- Job: carries the mower's weight on the inside of a rubber track and keeps the track in line.
- Datum: the middle of the roller on its axis, 55 mm above the track's inner face.
- Track: two rows of guide horns, 24 mm high and 48 mm wide overall, run along its middle. The inner face is flat to 46 mm on either side.
- Bearings: two, 20 × 47 × 14 mm, flush with the ends. Each sits in a springy tolerance ring made for a 49 mm bore.
- The frame is 96 mm wide inside. Sleeve collars take 3.5 mm at each end, and 1 mm of play is wanted. A bolt clamps the two sleeves end to end, which keeps their collars 88 mm apart.
- Load: 1,770 N, when one side of the mower rests on a single stone. About 175 rpm.
- Mud, water and grit, without lubrication.
- Eight per mower, 1,600 a year. No moulds are available.

With no mould to hand, 1,600 rollers a year are turned from cast polyamide rod. It does not rust and runs against rubber and steel horns without grease.

The frame leaves 96 − 7 − 1 = 88 mm for the width. A waist 52 mm wide and 58 mm in diameter lets the horns through with 2 mm to spare at each side and at their tips. Two treads of 18 mm remain to carry the load, with their outer edges chamfered 2 mm.

The bore is 40 mm, so the waist keeps a 9 mm wall. The bearing seats are 48.92 mm in diameter and 14.5 deep. They start 3.5 mm beyond the waist and do not thin it. Polyamide swells when warm and wet, and a plain press fit would loosen, so the seats are sized for the tolerance rings.

Lengthwise, seats only as deep as the bearings would leave no room for swelling. Their shoulders would be 60 mm apart, and polyamide that grows 1% in the wet would move them 0.6 mm further apart. The collars hold the inner rings, and the bearings have only some 0.1 mm of end play each, so they would be forced sideways and wear out early. So each seat is 0.5 mm deeper than its bearing, which is pressed in flush with the roller's end and not down to the shoulder. That gives 1 mm of room in all.

The model, in CadQuery:

```python
"""Bottom roller, about its middle. Its axis is z here; on the mower it lies level, across the track."""

import cadquery as cq

LEAD_IN = 0.5
ROLLER_D = 110
BEARINGS = {"6202": (15, 35, 11), "6204": (20, 47, 14), "6205": (25, 52, 15), "6206": (30, 62, 16)}
ROLLER_W, ROLLER_WAIST_D, ROLLER_WAIST_W, ROLLER_BORE = 88, 58, 52, 40
SEAT_GRIP = 0.08
SEAT_ROOM = 0.5  # each seat is so much deeper than its bearing, as wet nylon also grows lengthwise
WAVE_H = 1  # thickness of the squeezed tolerance ring, which keeps hold of each bearing when the nylon swells

_, od, width = BEARINGS["6204"]
seat, depth = od + 2 * WAVE_H - SEAT_GRIP, width + SEAT_ROOM

# the guide horns pass through the waist
waist = cq.Workplane("XY").circle(ROLLER_D).circle(ROLLER_WAIST_D / 2).extrude(ROLLER_WAIST_W / 2, both=True)

roller = (
    cq.Workplane("XY")
    .cylinder(ROLLER_W, ROLLER_D / 2)
    .edges("%CIRCLE")
    .chamfer(2)
    .cut(waist)
    .faces(">Z")
    .workplane(origin=(0, 0, 0))
    .hole(ROLLER_BORE)
    .faces(">Z")
    .workplane(origin=(0, 0, 0))
    .hole(seat, depth)
    .faces("<Z")
    .workplane(origin=(0, 0, 0))
    .hole(seat, depth)
)
roller = roller.faces("<Z or >Z").edges(cq.selectors.RadiusNthSelector(0)).chamfer(LEAD_IN)

result = roller
```
